To open a drilling spindle's collet, this part passes the 2,470 N of an air piston to a drawbar 74.95 mm in front of the piston's stem end, which is the datum; the stem has a 4 mm hole, 5.5 mm deep. It slides 1.0 mm in a fixed 8 mm bore that lies 25.5 to 37.5 mm in front of the datum, reaches into a 10.2 mm shaft bore from 70.2 mm on, and is pushed back by a coil spring, 11 mm inside and 16 mm outside, that stands on the fixed bore's rear end, 22 mm long, in a 17 mm pocket. While the shaft turns at 300,000 rpm the gap to the drawbar must be 0.4 to 0.5 mm, set by 4 × 8 mm shim rings, 0.5 mm thick as a rule, at the stem; 1,500 are needed a year.

Length is what counts here: 74.95 mm less 0.5 mm of shims and a 0.4 mm gap gives 74.05 mm from tip to head face.

The rod is turned from 420 stainless, then hardened and ground, because its tip strikes the drawbar at every tool change. At 7.92 mm it slides freely in the 8 mm bore and stays 1.1 mm clear inside the turning shaft. The full 2,470 N makes only 50 MPa in its shank and 79 MPa at the tip, where the chamfer leaves a face 6.32 mm across; hardened 420 bears both easily.

- **Head:** 15 mm across and 3 mm thick, it catches the spring's coils and clears the pocket by 1 mm all round. A 0.5 mm fillet eases the corner below it and stays inside the spring.
- **Peg:** 3.92 mm across and 5 mm long, it carries the shims and enters the stem by 4.5 mm. The spring keeps it there, so it needs no screw.
- **Tip:** a 0.8 mm chamfer leads it through the guide.

The model, in CadQuery:

```python
"""Push rod, built from its tip at z = 0 toward the piston. The stem's end, the brief's datum, lies at z = 74.55, behind 0.5 mm of shims."""

import cadquery as cq

COATED_FIT = 0.08  # running fits on anodised faces
ROOT_FILLET = 0.5
EDGE, LEAD_IN = 0.3, 0.8  # chamfers: on edges, and at the tip
SEAL_W = 2
SEAL_LAND = 1
SPIGOT_L = SEAL_W + 2 * SEAL_LAND
BARREL_L = 141.7
NOSE_Z = -9
COLLET_L = 28
DRAW_THREAD_L = 6
DRAW_HEAD_L = 4
SPRING_SEAT_Z, SPRING_SHIM_T = 69.75, 1.5  # inside the shaft, under the disc springs that pull the drawbar; not the rod's shims
STACK_Z, STACK_L = SPRING_SEAT_Z + SPRING_SHIM_T, 25.5  # 27 when free
DRAWBAR_Z = NOSE_Z + COLLET_L - DRAW_THREAD_L
DRAWBAR_L = STACK_Z + STACK_L + DRAW_HEAD_L - DRAWBAR_Z
MANIFOLD_L = 38
CYLINDER_Z = BARREL_L + MANIFOLD_L
ROD_GAP = 0.4
ROD_D, ROD_HEAD_D, ROD_HEAD_L, ROD_PEG_D, ROD_PEG_L = 8, 15, 3, 4, 5
ROD_SHIM_T = 0.5
ROD_Z = DRAWBAR_Z + DRAWBAR_L + ROD_GAP
ROD_L = CYLINDER_Z - SPIGOT_L - ROD_SHIM_T - ROD_Z


rod = (
    cq.Workplane("XY")
    .circle((ROD_D - COATED_FIT) / 2)
    .extrude(ROD_L - ROD_HEAD_L)
    .faces(">Z")
    .workplane()
    .circle(ROD_HEAD_D / 2)
    .extrude(ROD_HEAD_L)
)
# the root of the head
rod = rod.edges("%CIRCLE").edges(cq.selectors.RadiusNthSelector(0)).edges(">Z").fillet(ROOT_FILLET)
rod = rod.faces("<Z").edges().chamfer(LEAD_IN)
rod = rod.faces(">Z").edges().chamfer(EDGE)

# carries the shims; the return spring keeps it in the front piston
rod = (
    rod.faces(">Z")
    .workplane()
    .circle((ROD_PEG_D - COATED_FIT) / 2)
    .extrude(ROD_PEG_L)
    .faces(">Z")
    .edges()
    .chamfer(EDGE)
)

result = rod
```
